- Top of a radar's case under a drone. The whole radar, 1.5 kg, hangs from it at up to 3 g: 45 N.
- Datum: centre of the case's underside, z up.
- Tub below: rim 290 × 198 with 11 mm cut corners, wall 2.5, top at z = 48. Columns with 2.9 tapping screws from below end at z = 41, at (±122, ±79) and (0, ±79).
- Between them: a foam seal 3 wide and 3 thick, which works at 2 thick.
- Above: a metal heat bracket, 192 × 84, its underside at z = 60, bedded in sealant. Four M4 screws at (±84, ±34). Its boss, 80 × 30, reaches down 2.5 towards a transceiver 150 × 84, whose top is at z = 55.6.
- An M12 connector passes at (86, 17).
- Rain, sun, -10 to +40 °C. 200 a year.

The lid needs bosses, a seal groove and a skirt in one watertight piece, so it is moulded in ASA with a 2.5 mm wall.

A raised plateau at z = 60 seats the bracket. The edge around it is lower, and slopes so that rain runs off. An 81 × 31 window passes the heat boss with 0.5 mm all round.

The bracket's four M4 screws carry the whole radar, so they go into metal inserts, melted into 5 mm holes in bosses 11 mm deep. Each carries about 11 N.

Six columns come down to z = 41 and meet those of the tub. They stop the lid with its ledge at z = 50, so the seal is always pressed to 2 mm, however hard the screws are driven.

The skirt overlaps the tub by 8 mm with a 0.6 mm gap. With a thin inner lip it forms a groove 3.7 wide for the seal.

CAD program (CadQuery, mm):

```python
"""Radar lid."""

import math
import cadquery as cq


def corners(x, y, at=(0, 0)):
    return [(at[0] + i * x, at[1] + j * y) for i, j in ((1, 1), (-1, 1), (-1, -1), (1, -1))]


CASE_WALL = 2.5
TUB_TOP = (290, 198)
TUB_H = 48
CASE_CUT = 11
GASKET_SEATED = 2
LID_GAP, SKIRT_Z, LEDGE_Z = 0.6, 40, TUB_H + GASKET_SEATED
PLATEAU, PLATEAU_Z, LID_SHOULDER = (196, 100), 60, 10
CASE_SCREWS, COLUMN_Z = corners(122, 79) + [(0, 79), (0, -79)], 41
RADAR_SOCKET, SOCKET_HOLE = (86, 17), 12.2  # M12 connector
BRACKET_SCREWS = corners(84, 34)
HEAT_BOSS = (80, 30)
HEAT_BOSS_R = 5
HEAT_PLAY = 0.5


def case_outline(size, grow, z):
    """A rectangle with cut corners, grown all round."""
    sketch = (
        cq.Sketch()
        .rect(size[0] + 2 * grow, size[1] + 2 * grow)
        .vertices()
        .chamfer(CASE_CUT + grow * (2 - math.sqrt(2)))
        .reset()
        .vertices()
        .fillet(max(5 + grow, 1))
        .reset()
    )
    return sketch.moved(cq.Location((0, 0, z)))


LID_OUT = LID_GAP + CASE_WALL
LID_RIM_Z = LEDGE_Z + CASE_WALL
INSERT_HOLE = (5, 9)


def lid_form():
    return (
        cq.Workplane("XY")
        .placeSketch(
            case_outline(TUB_TOP, LID_OUT + 0.3, SKIRT_Z),
            case_outline(TUB_TOP, LID_OUT, LID_RIM_Z - 1.5),
            case_outline(TUB_TOP, LID_OUT - 1.5, LID_RIM_Z),
            case_outline(TUB_TOP, -LID_SHOULDER / 2, LID_RIM_Z + 0.5),
            case_outline(PLATEAU, 6, PLATEAU_Z - 2),
            case_outline(PLATEAU, 0, PLATEAU_Z),
        )
        .loft(ruled=True)
    )


def cones(points, z, bottom_radius, top_radius, height):
    """Upright cones standing at height z."""
    cone = cq.Solid.makeCone(bottom_radius, top_radius, height)
    return (
        cq.Workplane("XY", origin=(0, 0, z))
        .pushPoints(points)
        .eachpoint(lambda loc: cone.moved(loc), True)
    )


skirt_space = (
    cq.Workplane("XY")
    .placeSketch(
        case_outline(TUB_TOP, LID_GAP + 0.3, SKIRT_Z),
        case_outline(TUB_TOP, LID_GAP, LEDGE_Z),
    )
    .loft()
)
plateau_space = (
    cq.Workplane("XY")
    .placeSketch(
        case_outline(TUB_TOP, -LID_SHOULDER / 2, LEDGE_Z),
        case_outline(PLATEAU, 6, PLATEAU_Z - 2 - CASE_WALL),
        case_outline(PLATEAU, 0, PLATEAU_Z - CASE_WALL),
    )
    .loft(ruled=True)
)
lid = lid_form().cut(skirt_space).cut(plateau_space)

# inner wall of the gasket's groove
groove_wall = (
    cq.Workplane("XY")
    .placeSketch(case_outline(TUB_TOP, -CASE_WALL - LID_GAP, LEDGE_Z))
    .extrude(-3)
    .cut(
        cq.Workplane("XY")
        .placeSketch(case_outline(TUB_TOP, -CASE_WALL - LID_GAP - 1.5, LEDGE_Z))
        .extrude(-3)
    )
)
lid = lid.union(groove_wall)

lid = lid.union(cones(CASE_SCREWS, COLUMN_Z, 3.6, 3.8, LID_RIM_Z + 0.8 - COLUMN_Z))
lid = lid.cut(cones(CASE_SCREWS, COLUMN_Z, 1.2, 1.08, LID_RIM_Z + 0.2 - COLUMN_Z))

boss_h = INSERT_HOLE[1] + 2
lid = lid.union(cones(BRACKET_SCREWS, PLATEAU_Z - boss_h, 4.5, 4.8, boss_h))

plateau = cq.Workplane("XY", origin=(0, 0, PLATEAU_Z))
lid = lid.cut(plateau.pushPoints(BRACKET_SCREWS).circle(INSERT_HOLE[0] / 2).extrude(-INSERT_HOLE[1]))

# window for the bracket's boss, and the connector's hole
window = (
    cq.Workplane("XY", origin=(0, 0, PLATEAU_Z))
    .rect(HEAT_BOSS[0] + 2 * HEAT_PLAY, HEAT_BOSS[1] + 2 * HEAT_PLAY)
    .extrude(-CASE_WALL)
    .edges("|Z")
    .fillet(HEAT_BOSS_R + HEAT_PLAY)
)
socket = (
    cq.Workplane("XY", origin=(0, 0, PLATEAU_Z))
    .center(*RADAR_SOCKET)
    .circle(SOCKET_HOLE / 2)
    .extrude(-CASE_WALL)
)
lid = lid.cut(window).cut(socket)

result = lid
```
